- Holds an 18 g motor in the open cradle of its gearbox; must come off by hand for lessons.
- Datum: motor axis at its front face; X runs to the rear.
- Motor: 25 mm long, 15 mm across its flats, with a 10 mm bearing boss, 2 mm high, on the rear.
- Two solder tags lie on one of the flats at X 22.4, 0.3 mm thick, and end 7.4 mm to either side of the axis. Their outer ends must stay open for soldering.
- Cradle: outer faces 8.7 mm above and below the axis, ending at X 11.3.
- Hooks: one on each face, 3.6 mm wide, open toward the front, with a 0.8 mm gap. The strap bears on the stem at X 4.6, under a lip that reaches forward to X 3.8.
- On the car, the steel chassis flange lies 9.4 mm from the axis on the wheel side, and ends at X 2.5.
- Load: knocks and drops, 50 g or so.
- Indoors; 6,000 a year.

A band that stretches needs no screw and takes up the motor's length tolerance, so I mould a U-shaped strap in clear TPU, 0.6 mm thick to pass under the hooks.

It is made 0.45 mm short at the hook and 0.45 mm at the motor's rear, about 3.6 % of each half of the band. At a modulus near 30 MPa a leg pulls with 10.2 x 0.6 x 30 x 0.036 = 6.6 N. Two legs hold 18 g against about 75 g of shock. The pull over the years is still to be tested.

The legs are 10.2 mm wide, so the one over the tags presses on their inner parts and leaves the last 2.3 mm of each free for solder. A 4 mm window in each leg drops over the hook, with 3.1 mm of strap on each side and in front of it. Behind the motor the strap widens to 16.6 mm round a 10.2 mm hole for the bearing boss.

The strap is drawn for hooks 2 mm further to the rear than the brief has them. The gearbox's designer is asked to move both before the moulds are made, the stems to X 6.6 and the lips to X 5.8. To leave its hook a leg must slide forward until its window clears the lip, and then lift. With the hooks where the brief has them, its end is then at X 0.7, and on the wheel side 1.8 mm of it is under the chassis flange, with 0.1 mm of room, so on the car it doesn't come off by hand. With the hooks moved, the end is at X 2.7, 0.2 mm clear of the flange, and the leg lifts off.

The part in FreeCAD (millimetres):

```python
"""Motor strap. Clear elastic band round the motor's end cap, stretched onto both hooks. X starts at the gearbox's output shaft, so the motor's front face, the brief's datum, is at X 25."""

import FreeCAD as App
import Part
from FreeCAD import Vector

PLAY = 0.2
BOX_END = 25
BOX_W = 22.5
BOX_HALF = 9.4
CRADLE_END = 36.3
CRADLE_HALF = 8.7
LUG_X = 31.6  # the hooks' stems, far enough back for the strap's ends to lift clear of the chassis flange
STRAP_T, STRAP_W, STRAP_R, STRAP_WEB, STRAP_WINDOW = 0.6, 10.2, 1, 3.1, 4
STRAP_BELLY = (8.3, 3)
STRAP_STRETCH, STRAP_BITE = 0.45, 0.45  # moulded this much short at each hook and at the end cap: each leg is stretched 3.6 %, and pulls with about 6.6 N
MOTOR_FLATS = 15
MOTOR_L = 25
REAR_BOSS = (10, 2)
TAG_Z = -22.4
TAG_W = 2.2
TAG_T = 0.3


def strap_line():
    """The corners of the strap's inner face as moulded, STRAP_BITE short at the end cap: along the cradle, down over the motor's tags and round the end cap."""
    end, tag = BOX_END + MOTOR_L - STRAP_BITE, BOX_END - TAG_Z + TAG_W / 2
    fall = (CRADLE_HALF - MOTOR_FLATS / 2 - TAG_T) / (tag - CRADLE_END)
    leg = [(0, CRADLE_HALF), (CRADLE_END, CRADLE_HALF), (end, CRADLE_HALF - fall * (end - CRADLE_END))]
    return [(x, -z) for x, z in leg] + leg[::-1]


def rounded_block(face, radius):
    """The face extruded over the strap's full width, with its two corners at the end cap rounded."""
    block = face.extrude(Vector(0, 2 * STRAP_BELLY[0], 0))
    cap = BOX_END + MOTOR_L - STRAP_BITE
    corners = [e for e in block.Edges if e.CenterOfMass.x > cap - 0.01 and abs(e.CenterOfMass.y) < 0.01]
    return block.makeFillet(radius, corners)


start, end, straight = LUG_X + STRAP_STRETCH - STRAP_WEB, BOX_END + MOTOR_L, MOTOR_FLATS / 2 - STRAP_R

line = [Vector(x, -STRAP_BELLY[0], z) for x, z in strap_line()]
inside = Part.Face(Part.makePolygon(line + line[:1]))
outside = inside.makeOffset2D(STRAP_T, 2)
band = rounded_block(outside, STRAP_R + STRAP_T).cut(rounded_block(inside, STRAP_R))

side = [(STRAP_W / 2, -BOX_HALF), (STRAP_W / 2, -straight), (STRAP_BELLY[0], -STRAP_BELLY[1]), STRAP_BELLY, (STRAP_W / 2, straight), (STRAP_W / 2, BOX_HALF)]
outline = [Vector(start, y, z) for y, z in side + [(-y, -z) for y, z in side]]
strap = band.common(Part.Face(Part.makePolygon(outline + outline[:1])).extrude(Vector(end, 0, 0)))

boss = Part.makeCylinder((REAR_BOSS[0] + PLAY) / 2, end, Vector(start, 0, 0), Vector(1, 0, 0))
window = Part.makeBox(STRAP_WINDOW, STRAP_WINDOW, BOX_W, Vector(LUG_X + STRAP_STRETCH, -STRAP_WINDOW / 2, -BOX_W / 2))
strap = strap.cut(boss).cut(window)

result = strap.removeSplitter()
Part.show(result)
```
